A screw cap on a buffer bottle seals through a soft insert that lies flat against the cap's ceiling. The cap's bore is 27.4 mm, and the bottle's blown rim, about 1.5 mm wide and not quite flat, stops 1.4 mm below the ceiling when the cap is tight. The insert must stay in the cap when the bottle is open, and touches watery buffers at room temperature. Each pH meter set has two, so 6,000 are wanted a year.

A blown rim is uneven, so the seal has to give more than a hard gasket would. Closed-cell polyethylene foam 2 mm thick is squeezed to 1.4 mm, which is 30%, and follows the rim at a low closing torque. Open cells would soak up the buffer and let it through.

The disc is 27.8 mm across, 0.4 mm more than the bore. It is pushed in past the cap's thread and holds itself there without glue, which could get into the buffer. A full disc rather than a ring also keeps the liquid off the corner of the cap.

A steel-rule die cuts it from sheet in one stroke. The shape is a plain circle with no side to turn up, so it cannot be fitted the wrong way round.

The model, in CadQuery:

```python
"""Bottle liner. Pushed in past the cap's thread, where it stays."""

import cadquery as cq

NECK_D = 27.4
LINER_T = 2
LINER_TIGHT = 0.4

result = cq.Workplane("XY").circle((NECK_D + LINER_TIGHT) / 2).extrude(LINER_T)
```
